We need the cross member that ties the two side rails of a spraying drone together, between its tank and its battery. Take its centre as datum, x forward, y left, z up.

The rails' inner faces are at y = ±162.3. Each has a 2 mm wall with two clearance holes for M4 screws at x = ±6, z = 0, and the screws come from inside the rail. The battery's funnel plate lies on top at z = +22.2 and its cradle hangs below at z = -22.2, both bridging to another member, so these faces must be flat and level. A latch bolts on top with two M5 screws at y = ±28, through 11.3 mm holes in the funnel plate, which is 1.9 mm thick. The cradle takes two 4.2 mm tapping screws from below at y = ±55.

The member carries half of a 100 N battery; allow three times that for landings. It works outdoors in spray. We build 300 a year.

The load hardly matters. Half the battery at three times its weight is 150 N in the middle of a 325 mm span, or 12 N m. The section's modulus is about 2,970 mm³, so that is 4 MPa. What decides the shape is getting screws into the ends.

A plain tube would need plugs or brackets there. I have a section extruded in 6063-T6 instead, 25.4 x 44.45 mm with 2 mm walls and an 8 mm web across the middle. The web holds two 3.3 mm ports at x = ±6, extruded with the section and tapped M4 for 12 mm at each end. It leaves 2 mm of metal above and below each thread.

The member is sawn to 324.6 mm, which just fills the space between the rails. On top, two 7 mm holes take closed M5 rivet nuts, since a 2 mm wall is too thin to tap; the chamber below is deep enough for their 14 mm. Their flanges, 11 mm wide and 1 mm high, stand in the funnel plate's holes, so the plate still lies flat. Underneath, 3.3 mm pilot holes suit the tapping screws. Anodising protects it.

The part in OpenSCAD (millimetres):

```openscad
// Middle member.

$fn = 96;
eps = 0.01;

HALF_WIDTH = 175;  // to the corners, where the axes of rail, cross member and arm meet
RAIL_W = 25.4;
RAIL_H = 44.45;
RAIL_R = 3;
RAIL_WALL = 2;
MIDDLE_LENGTH = 2 * HALF_WIDTH - RAIL_W;
MIDDLE_PORTS = [[-6, 0], [6, 0]];
INSERT_D = 7;
CRADLE_SCREWS = [-55, 55];  // along y
DOCK_Y = 28;
PITCH = 0.7;  // M4

module oblong(x0, x1, y0, y1, radius) {
    offset(r = radius) offset(delta = -radius)
        translate([x0, y0]) square([x1 - x0, y1 - y0]);
}

module rail_section() {
    oblong(-RAIL_W / 2, RAIL_W / 2, -RAIL_H / 2, RAIL_H / 2, RAIL_R);
}

module battery_holes() {
    for (s = [-1, 1])
        translate([0, s * DOCK_Y, RAIL_H / 2 - RAIL_WALL - 1])
            cylinder(d = INSERT_D, h = RAIL_WALL + 1 + eps);
    for (y = CRADLE_SCREWS)
        translate([0, y, -RAIL_H / 2 - eps])
            cylinder(d = 3.3, h = RAIL_WALL + 1 + eps);
}

// An extrusion between tank and battery, with two screw ports in its web
x = RAIL_W / 2 - RAIL_WALL;
z = RAIL_H / 2 - RAIL_WALL;

difference() {
    rotate([90, 0, 0])
        linear_extrude(height = MIDDLE_LENGTH, center = true)
            difference() {
                rail_section();
                oblong(-x, x, 4, z, 1.5);
                oblong(-x, x, -z, -4, 1.5);
                for (spot = MIDDLE_PORTS)
                    translate(spot) circle(d = 4 - PITCH);
            }

    battery_holes();

    for (s = [-1, 1], spot = MIDDLE_PORTS)
        translate([spot[0], s * (MIDDLE_LENGTH / 2 - 12), spot[1]])
            rotate([-s * 90, 0, 0])
                cylinder(d = 4, h = 12 + eps);
}
```
